The last link of a wafer robot's arm is an open tub, 57 mm wide with round ends, 100 mm between its joints. Design the cover for its top. It must lift straight off with the hand still fitted.

Zero is the tub's top face at the first joint; x points to the wrist. M2 screws come up from below at x = 21 and 79, y = ±25.5, into pockets 4.5 mm across and 4.2 mm deep; their tips reach z = -0.8 mm.

At the wrist (100, 0) a separate fixed cover already closes the tub. Its edge is an arc of 28.9 mm radius about the wrist, widened to a straight line at x = 82.1 near the walls. A 57 mm disc turns above that cover.

At the first joint sits a vacuum pipe fitting with flats 9 mm apart, parallel to x, from z = -3.7 to -0.2 mm. Your part must stop it turning, against about 0.05 N m.

The blade passes at z = 9.5 mm. Clean room; 150 a year.

To lift off past the hand, the lid must end before the wrist's disc. Its end is hollowed to a 29.1 mm radius about the wrist, with straight shoulders at x = 81.9 mm. That leaves a 0.2 mm seam to the fixed cover and 0.6 mm to the disc.

I mill it from 6061 plate, because bosses and lugs stand out from its underside, and anodise it black. The plate is 2.5 mm thick with its top edge broken by 0.4 mm.

Four bosses, 4.4 mm across and 4 mm long, drop into the tub's pockets and locate the lid. Each holds an M2 thread. With the screws coming from below, the top stays smooth, with no holes to catch dirt under the wafer.

Two lugs, 10 × 3 mm and 3 mm deep, stand 9.1 mm apart. They straddle the fitting's flats with 0.05 mm on each side, and overlap them by 2.8 mm in height. So the lid holds the fitting with no extra piece.

The part in build123d (millimetres):

```python
"""Outer lid."""

import math
from build123d import *

PITCH = {2: 0.4, 2.5: 0.45, 3: 0.5, 4: 0.7, 5: 0.8, 6: 1, 8: 1, 10: 1}
EDGE = 0.4
GAP = 0.5
LINK = 100
LINK_W = 57
LID_T = 2.5
LID_SCREW_Y = 25.5
LID_SPLIT = -18
LID_SEAM = 0.2
OUTER_LID_SCREWS = [(x, y) for x in (21, 79) for y in (-LID_SCREW_Y, LID_SCREW_Y)]
CORNER = 3.2
LID_BOSS = 4.4
LID_BOSS_H = 4
LUG = (10, 3, 3)
FEED_FLATS = 9
DOWN = (Align.CENTER, Align.CENTER, Align.MAX)
MINUS_Z = (0, 0, -1)


def polar(radius, angle):
    return radius * math.cos(math.radians(angle)), radius * math.sin(math.radians(angle))


def seat(point, facing):
    """The place of a hole's mouth or a screw's head; its z points out of the work."""
    return Plane(origin=point, z_dir=facing).location


def drilled(places, d, depth):
    with Locations(*places):
        Cylinder(d / 2, depth, align=DOWN, mode=Mode.SUBTRACT)


def tapped(places, size, depth, drill_depth=None):
    drilled(places, size, depth)
    drilled(places, size - PITCH[size], drill_depth or depth + 2 * PITCH[size])


def wrap(wheels):
    """The face inside a band that runs anticlockwise round wheels (x, y, radius); a negative radius presses on it from outside."""
    pairs = list(zip(wheels, wheels[1:] + wheels[:1]))
    ways = [math.degrees(math.atan2(b[1] - a[1], b[0] - a[0]) + math.asin((a[2] - b[2]) / math.dist(a[:2], b[:2]))) for a, b in pairs]
    touch = lambda wheel, way: Vector(*wheel[:2]) + Vector(*polar(wheel[2], way - 90))
    with BuildSketch() as face:
        with BuildLine():
            for (a, b), way, onward in zip(pairs, ways, ways[1:] + ways[:1]):
                turn = (onward - way) % 360 - 360 * (b[2] < 0)
                Line(touch(a, way), touch(b, way))
                ThreePointArc(touch(b, way), touch(b, way + turn / 2), touch(b, onward))
        make_face()
    return face.sketch


def link_outline(length, root_d, inset=0):
    return wrap([(0, 0, root_d / 2 - inset), (length, 0, LINK_W / 2 - inset)])


def joint_end(split, grow):
    """What lies under the next link, seen from the joint: the share of a link's top that its cover takes."""
    with BuildSketch() as end:
        Circle(LINK_W / 2 + GAP + grow)
        with Locations((split - grow, 0)):
            Rectangle(LINK, LINK, align=(Align.MIN, Align.CENTER))
        fillet(end.vertices().filter_by_position(Axis.Y, -LINK_W / 2 - 2, LINK_W / 2 + 2), CORNER - grow)
    return end.sketch


def top_plate(outline, screws):
    """A lid or cover, with a tapped boss for each screw that comes from below."""
    with BuildPart() as plate:
        extrude(outline, LID_T)
        chamfer(plate.faces().sort_by(Axis.Z)[-1].outer_wire().edges(), EDGE)
        for x, y in screws:
            with Locations((x, y)):
                Cylinder(LID_BOSS / 2, LID_BOSS_H, align=DOWN)
            tapped([seat((x, y, -LID_BOSS_H), MINUS_Z)], 2, 4)
    return plate.part


length = LINK
root_d = LINK_W
split = LID_SPLIT
screws = OUTER_LID_SCREWS

plain = top_plate(link_outline(length, root_d) - Pos(length, 0) * joint_end(split, LID_SEAM / 2), screws)
with BuildPart() as lid:
    add(plain)
    with GridLocations(0, FEED_FLATS + 0.1 + LUG[1], 1, 2):  # two lugs keep the feedthrough from turning
        Box(*LUG, align=DOWN)

result = lid.part
```
